At the tip of an electric cylinder's 30 mm push rod, this piece joins an M16x1.5 stud to the push tube and lets grease in. From its front face as datum, the stud's thread enters 16 mm and its 13 mm dog point bottoms at 21 mm; the tube starts at 13 mm, tapped M25x1 for 16 mm, and a plug nose 13.8 mm across ends at 25.5 mm on the axis. Grease from a 1/4-28 taper nipple must reach the tube's inside behind the piece, a 26 mm spanner holds it, and a guide bush of 30.04 mm bore must slide over it. It carries 2,570 N both ways and 5.2 N m reversing, in coolant spray; 500 a year.

The head is 29.8 mm across, under the bush's bore, so the bush still passes if the head sits slightly off centre in its thread. Behind it an M25x1 shank, 14 mm long, screws into the tube up to the shoulder. High-strength thread locker holds it there against the reversing 5.2 N m, and seals the thread.

Two flats 26 mm apart take the spanner. A third, 13.8 mm from the axis, seats the nipple. From the nipple's port a 2 mm passage runs back at 9.85 mm radius. The place is tight: 0.85 mm of steel to the stud's thread and 0.9 mm to the thread relief outside.

The weakest section is that relief, 23.5 mm outside and 16 mm inside: 2,570 N / 230 mm² = 11 N/mm². I turn it from 42CrMo4 for the threads' sake, mill flats and port, and zinc plate it against the coolant. A shallow recess in the rear face centres the plug.

CAD program (CadQuery, mm):

```python
"""Rod end."""

import cadquery as cq

ROD_D = 30
ROD_HEAD_L = 13
ROD_FLATS = 26
NIPPLE_FLAT = 13.8
NIPPLE_Z = 6
ROD_HEAD_D = ROD_D - 0.2  # plated, and off centre in its thread, it still passes the bush
ROD_END_L, ROD_END_THREAD, ROD_END_RELIEF = 27, (25, 1), (23.5, 2)
STUD_THREAD = (16, 1.5)
STUD_TAP_DEPTH = 18.5
STUD_HOLE_DEPTH = 21
NIPPLE_THREAD = (6.35, 0.907)  # 1/4-28 taper, which locks and seals in three turns; drawn parallel
PORT_DRILL = 5.5
PORT_TAP_DEPTH = 3.6
PORT_DEPTH = 5
GREASE_D, GREASE_R, GREASE_DEPTH = 2, 9.85, 19
PLUG_NOSE_D, PLUG_RECESS = 14, 1.5

front = cq.Workplane("XY")
rear = cq.Workplane("XY", origin=(0, 0, ROD_END_L))
port = cq.Workplane("XZ", origin=(0, NIPPLE_FLAT, NIPPLE_Z))

# Head, with its wrench flats and the flat for the nipple
flats = (
    cq.Workplane("XY")
    .center(0, NIPPLE_FLAT - ROD_D / 2)
    .rect(ROD_FLATS, ROD_D)
    .extrude(ROD_HEAD_L)
)
end = (
    cq.Workplane("XY")
    .circle(ROD_HEAD_D / 2)
    .extrude(ROD_HEAD_L)
    .faces("<Z")
    .edges()
    .chamfer(0.8)
    .intersect(flats)
)

# Thread, with its relief behind the head
end = (
    end.faces(">Z")
    .workplane(origin=(0, 0, 0))
    .circle(ROD_END_RELIEF[0] / 2)
    .extrude(ROD_END_RELIEF[1])
    .faces(">Z")
    .workplane(origin=(0, 0, 0))
    .circle(ROD_END_THREAD[0] / 2)
    .extrude(ROD_END_L - ROD_HEAD_L - ROD_END_RELIEF[1])
    .faces(">Z")
    .edges()
    .chamfer(0.7)
)

# Stud hole and plug recess
end = (
    end.copyWorkplane(front)
    .circle(STUD_THREAD[0] / 2)
    .cutBlind(STUD_TAP_DEPTH)
    .copyWorkplane(front)
    .circle((STUD_THREAD[0] - STUD_THREAD[1]) / 2)
    .cutBlind(STUD_HOLE_DEPTH)
    .copyWorkplane(rear)
    .circle(PLUG_NOSE_D / 2)
    .cutBlind(-PLUG_RECESS)
)

# Nipple port, and the grease hole that ends in it
end = (
    end.copyWorkplane(port)
    .circle(NIPPLE_THREAD[0] / 2)
    .cutBlind(PORT_TAP_DEPTH)
    .copyWorkplane(port)
    .circle(PORT_DRILL / 2)
    .cutBlind(PORT_DEPTH)
    .copyWorkplane(rear)
    .moveTo(0, GREASE_R)
    .circle(GREASE_D / 2)
    .cutBlind(-GREASE_DEPTH)
)

result = end
```
